Between a motor shaft and the sliding friction disc of its holding brake, a hub must pass on up to 13.9 N m in both directions, with the disc free to move along it. The shaft seat is 25 mm across (25.03 mm where the hub is to grip), with a shoulder and a retaining ring 20 mm apart, and holds a key 8 × 7 × 18 whose top is 15.5 mm from the axis. The disc is 6 mm thick, of moulded resin, lies at the retaining ring's end, and is slid on blind from that side. A fixed plate with a 52 mm bore surrounds the hub. It runs dry at 4,000 rpm; 5,000 are needed each year.

A resin disc needs broad faces to push on, so the hub is a 36 mm square rather than a fine spline. Corners of 5 mm radius bring it to 46.8 mm across, which turns freely inside the 52 mm plate.

The square, the keyway and the nose all lie along one axis, so the hub is pressed and sintered, and only the bore is finished for its press fit on the shaft. The key alone could carry the brake: 13.9 N m at 12.5 mm is 1,110 N, on 3 × 10 mm of flank, or 37 N/mm².

The keyway points at a corner of the square. That leaves 4.1 mm of metal at the thinnest place along the square and 3.5 mm at the tip of the nose; toward a flat it would be 2.2 and 1.5 mm.

At the disc's end a nose 0.8 mm high, tapered by 30°, guides the disc's hole toward the square. The nose's foot lies 0.2 mm inside the square, and a 0.5 mm chamfer on the disc's hole carries it over that ledge.

The model, in build123d:

```python
"""Brake hub."""

import math
from build123d import *

DRAFT = 2
LEAD_IN = 0.5
HUB_SEAT_D = 25
SLIP_FIT = 0.02
HUB_AF = 36
HUB_R = 5
HUB_L = 20
HUB_NOSE = (0.2, 0.8, 30)        # land, height and angle of the lead-in for the disc
HUB_KEY = (8, 7, 18)
HUB_KEYWAY_TO = 15.8


def polar(r, degrees):
    return r * math.cos(math.radians(degrees)), r * math.sin(math.radians(degrees))


def outline(corners):
    """A face through corners (x, y) or (x, y, radius)."""
    with BuildSketch(mode=Mode.PRIVATE) as face:
        with BuildLine():
            ends = []
            for before, corner, after in zip([corners[-1], *corners], corners, [*corners[1:], corners[0]]):
                at, radius = Vector(corner[:2]), corner[2] if len(corner) > 2 else 0
                back, on = (Vector(before[:2]) - at).normalized(), (Vector(after[:2]) - at).normalized()
                half = math.acos(back.dot(on)) / 2
                ends.append((at + back * (radius / math.tan(half)), at + on * (radius / math.tan(half))))
                if radius:
                    ThreePointArc(ends[-1][0], at + (back + on).normalized() * (radius / math.sin(half) - radius), ends[-1][1])
            for (_, start), (end, _) in zip(ends, [*ends[1:], ends[0]]):
                Line(start, end)
        make_face()
    face = face.sketch.face()
    return face if face.normal_at().Z > 0 else -face


def turned(corners, mode=Mode.ADD):
    """Revolves corners (r, z) or (r, z, radius) about Z."""
    return revolve(Plane.XZ * outline(corners), Axis.Z, mode=mode)


def drafted(corners, start, end, draft=DRAFT, mode=Mode.ADD, plane=Plane.XY):
    """A prism that narrows by its draft from the height start to the height end."""
    face = plane.offset(start) * outline(corners)
    return extrude(face if end > start else -face, abs(end - start), taper=draft, mode=mode)


def keyed_bore_sketch(d, key_w, to, angles=(0,)):
    with BuildSketch(mode=Mode.PRIVATE) as sketch:
        Circle(d / 2)
        with Locations(*(Location((0, 0, 0), (0, 0, a)) for a in angles)):
            RectangleRounded(to, key_w + SLIP_FIT, 0.3, align=(Align.MIN, Align.CENTER))
    return sketch.sketch


def hub_corners(play=0):
    """A square with round corners, one of them on +X."""
    return [(*polar((HUB_AF + play) / math.sqrt(2), 90 * k), HUB_R + play / 2) for k in range(4)]


def hub_bore_sketch(stock=0):
    return keyed_bore_sketch(HUB_SEAT_D - 2 * stock, HUB_KEY[0], HUB_KEYWAY_TO)


def hub_blank(stock):
    """The hub as it is sintered, with a nose that finds the disc's hole; stock is what stands in the bore."""
    land, height, angle = HUB_NOSE
    with BuildPart() as hub:
        extrude(outline(hub_corners()), HUB_L - height)
        drafted(hub_corners(-2 * land), HUB_L - height, HUB_L, angle)
        extrude(hub_bore_sketch(stock), HUB_L, mode=Mode.SUBTRACT)
    return hub.part


mouth = HUB_SEAT_D / 2 + LEAD_IN
with BuildPart() as hub:
    add(hub_blank(0))
    turned([(0, 0), (mouth, 0), (0, mouth)], Mode.SUBTRACT)

result = hub.part
```
